Behind a robot's smoked visor sits a face display, and this part holds it in the head. Count depths from the visor's front. The head's flat wall lies from 3.2 to 6.2 deep and has a 178 × 96 mm window with 14 mm corners. The display is 150 × 88 × 5 mm with its front at 3.6; two ears, 1.5 thick, widen it to 172 mm at the back, with 3.2 mm holes at 81 to each side of the middle and 22 above and below. Electronics of 110 × 60 mm stand 8 mm out behind. The head is cemented shut for good, but the visor comes off, and a dead display must be replaceable. 100 a year.

Since the head never opens again, the display has to go in and out through the window, and its screws must face forward. That makes the mount a frame bonded behind the wall, with a seat sunk to 8.6 mm, where the display's back comes to rest.

The frame overlaps the window by 10 mm for the bond and is trimmed where the head curves away. A spigot, 0.2 mm smaller than the window all round, reaches 1.9 mm into it and centres the frame while the adhesive sets.

A 150 × 84 mm opening passes the electronics and leaves a ledge that backs the display's upper and lower edges by 2 mm. Four 9 mm bosses, 11 deep, have 2.2 mm pilots for thread-forming screws, so no inserts are needed. With its steps and curved edge it is printed in nylon powder, which costs no tooling at 100 a year.

CAD program (build123d, mm):

```python
"""Display mount."""

import math
from functools import cache
from build123d import *

TAPPING_PILOT = (2.2, 9)
BOND, FIT = 0.1, 0.2  # adhesive gap on a face, and round a printed or laser-cut insert
FAR = 400  # sets the length of through drills
BODY = ((36, 168, 202), (56, 205, 246), (80, 239, 287), (130, 269, 324), (200, 284, 341), (300, 289, 347), (420, 286, 343), (560, 276, 330),
        (740, 258, 305), (900, 234, 274), (1010, 203, 234), (1080, 160, 184), (1122, 107, 123), (1138, 56, 64), (1143, 7, 8))
HEAD = ((1150, 20, 18), (1155, 69, 63), (1180, 119, 109), (1235, 138, 127), (1297, 135, 123), (1346, 123, 112), (1382, 97, 88), (1399, 64, 59), (1407, 20, 18))
FULLNESS = 0.072  # the plan's corners stand this much outside an ellipse
HEAD_WALL = 3
GLAZING, TAPE = 3, 0.2
FACE_EDGE = 3
FACE_Y, FACE_DISPLAY_Z = -100, 1262
FACE_WINDOW = (178, 96, 14)
FACE_DISPLAY, FACE_DISPLAY_BOLTS, FACE_DISPLAY_DEPTH = (150, 88, 5), (81, 22), 3.6
DISPLAY_LAP = 10
DISPLAY_SPIGOT = 2
DISPLAY_BOSS = (9, 11)
FRONT = (0, -1, 0)
REAR = (0, 1, 0)
HANGING = (Align.CENTER, Align.CENTER, Align.MAX)


def quad(x, y):
    """The points (x, y) mirrored about both axes; two if one size is 0."""
    return list(dict.fromkeys((sx * x + 0.0, sy * y + 0.0) for sy in (-1, 1) for sx in (1, -1)))


def shifted(points, x, y):
    return [(x + u, y + v) for u, v in points]


FACE = Plane((0, FACE_Y, 0), x_dir=(1, 0, 0), z_dir=FRONT)


def oblong(width, height, radius, u=0.0, v=0.0):
    with BuildSketch() as sketch:
        with Locations((u, v)):
            RectangleRounded(width, height, radius)
    return sketch.sketch


def drill(points, diameter, depth=None, plane=Plane.XY):
    """In a BuildPart: holes from the plane into the piece, against the plane's normal; through all if no depth."""
    with Locations(*[plane.location * Pos(*p) for p in points]):
        Cylinder(diameter / 2, depth or 4 * FAR, align=HANGING if depth else Align.CENTER, mode=Mode.SUBTRACT)


def oval(z, a, b, inset):
    points = []
    for k in range(17):
        t = math.radians(90 + 22.5 * k)
        full = 1 + FULLNESS * abs(math.sin(2 * t)) ** 2.2
        points.append(((a * full - inset) * math.cos(t), (b * full - inset) * math.sin(t), z))
    way = Vector((inset - a) * math.pi / 8, 0, 0)
    return Wire([Edge.make_spline(points, [way, way], parameters=list(range(17)), scale=False)])


@cache
def egg(depth=0.0, rows=BODY):
    """The body or the head as one solid, or what lies deeper than depth under its skin."""
    meridian, sections = Edge.make_spline([(a, b, z) for z, a, b in rows]), []
    for k in range(25):
        point, way = meridian @ (k / 24), meridian % (k / 24)
        slope = math.atan2((way.X + way.Y) / 2, way.Z)
        sections.append(oval(point.Z + depth * math.sin(slope), point.X, point.Y, depth * math.cos(slope)))
    return Solid.make_loft(sections)


@cache
def closed_head(depth):
    """The head with the flat for its visor, or what lies deeper than depth under its skin."""
    with BuildPart() as part:
        add(egg(depth, HEAD))
        split(bisect_by=FACE.offset(-GLAZING - TAPE - depth), keep=Keep.BOTTOM)
        fillet(part.faces().filter_by(Plane.XZ).edges(), FACE_EDGE + HEAD_WALL - depth)
    return part.part


def display_bolts():
    return shifted(quad(*FACE_DISPLAY_BOLTS), 0, FACE_DISPLAY_Z)


def face_window(grow=0.0):
    width, height, corner = FACE_WINDOW
    return oblong(width + 2 * grow, height + 2 * grow, corner + grow, 0, FACE_DISPLAY_Z)


DISPLAY_SEAT = FACE.offset(-FACE_DISPLAY_DEPTH - FACE_DISPLAY[2])


@cache
def make_display_mount():
    """A frame bonded behind the face, with a spigot in its window; the display is screwed to it from the front.
    The visor's front lies at y = -100, depths run toward +y, and the window's middle is at z = 1262."""
    wall, (boss_d, boss) = FACE.offset(-GLAZING - TAPE - HEAD_WALL - BOND), DISPLAY_BOSS
    with BuildPart() as part:
        extrude(wall * face_window(DISPLAY_LAP), 6, dir=REAR)
        add(closed_head(HEAD_WALL + BOND), mode=Mode.INTERSECT)
        extrude(wall * face_window(-FIT), DISPLAY_SPIGOT, dir=FRONT)
        with BuildSketch(DISPLAY_SEAT):
            with Locations(*display_bolts()):
                Circle(boss_d / 2)
        extrude(amount=-boss)
        extrude(DISPLAY_SEAT * face_window(-FIT - DISPLAY_SPIGOT), 10, dir=FRONT, mode=Mode.SUBTRACT)
        extrude(FACE * oblong(FACE_DISPLAY[0], FACE_DISPLAY[1] - 4, 8, 0, FACE_DISPLAY_Z), 30, dir=REAR, mode=Mode.SUBTRACT)
        drill(display_bolts(), *TAPPING_PILOT, DISPLAY_SEAT)
    return part.part


result = make_display_mount()
```
